- Four of these hold the two end caps of an air cylinder on its barrel.
- Datum: the lower cap's outer face. The upper cap's outer face is 146 mm above it.
- The rod passes 8.5 mm holes in both caps.
- At each end is an M8 sleeve nut, 20 mm long, let in flush with the cap's outer face.
- A mounting screw, M8, enters each lower nut from outside and reaches 11 mm in. The rod must never get in its way.
- Load: 0.7 MPa on 2,803 mm², shared by four, is 490 N each. The nuts are tightened to 6 N·m.
- 12,000 a year.

With 12,000 a year and only a thread at each end, this is a job for drawn wire. C45 wire of 7.14 mm is cut to 122 mm, and the M8 threads are rolled up from it. No metal is turned away, and the shank passes the 8.5 holes freely.

The rod ends 12 mm inside each outer face, which leaves 8 mm of rod in each nut and 1 mm between rod and mounting screw. The lower thread is only 8.5 long. It runs out just past the nut, so the rod can't be screwed further in toward the mounting screw. The upper thread is 11 long and leaves 3 mm for tightening.

At 6 N·m the pull is about 3.75 kN, or 102 MPa in the thread. That is well above the 490 N from the air, so the caps stay shut.

CAD program (FreeCAD, mm):

```python
"""Tie rod. Its threads are rolled up from the shank. z = 0 is its lower end, 12 mm above the lower cap's outer face."""

import FreeCAD as App
import Part
from FreeCAD import Vector

M8 = (8, 1.25)
LEAD = 0.8  # length of a lead-in
ARM_TOP = 239
BARREL_L = 98
CAP_H = 24
TIE_D = 7.14
TIE_END = 12
TIE_FOOT_THREAD, TIE_TOP_THREAD = 8.5, 11  # the short one leaves room in its nut for a cylinder screw
BARREL_Z = ARM_TOP + CAP_H
CYLINDER_TOP = BARREL_Z + BARREL_L + CAP_H
TIE_L = CYLINDER_TOP - ARM_TOP - 2 * TIE_END


def rim_at(part, z):
    """The widest round edge at a height."""
    rims = [e for e in part.Edges if isinstance(e.Curve, Part.Circle) and abs(e.CenterOfMass.z - z) < 0.01]
    return max(rims, key=lambda e: e.Curve.Radius)


shank = Part.makeCylinder(TIE_D / 2, TIE_L)
foot_thread = Part.makeCylinder(M8[0] / 2, TIE_FOOT_THREAD)
top_thread = Part.makeCylinder(M8[0] / 2, TIE_TOP_THREAD, Vector(0, 0, TIE_L - TIE_TOP_THREAD))
part = shank.multiFuse([foot_thread, top_thread]).removeSplitter()
part = part.makeChamfer(LEAD, [rim_at(part, 0), rim_at(part, TIE_L)])

result = part
Part.show(result)
```
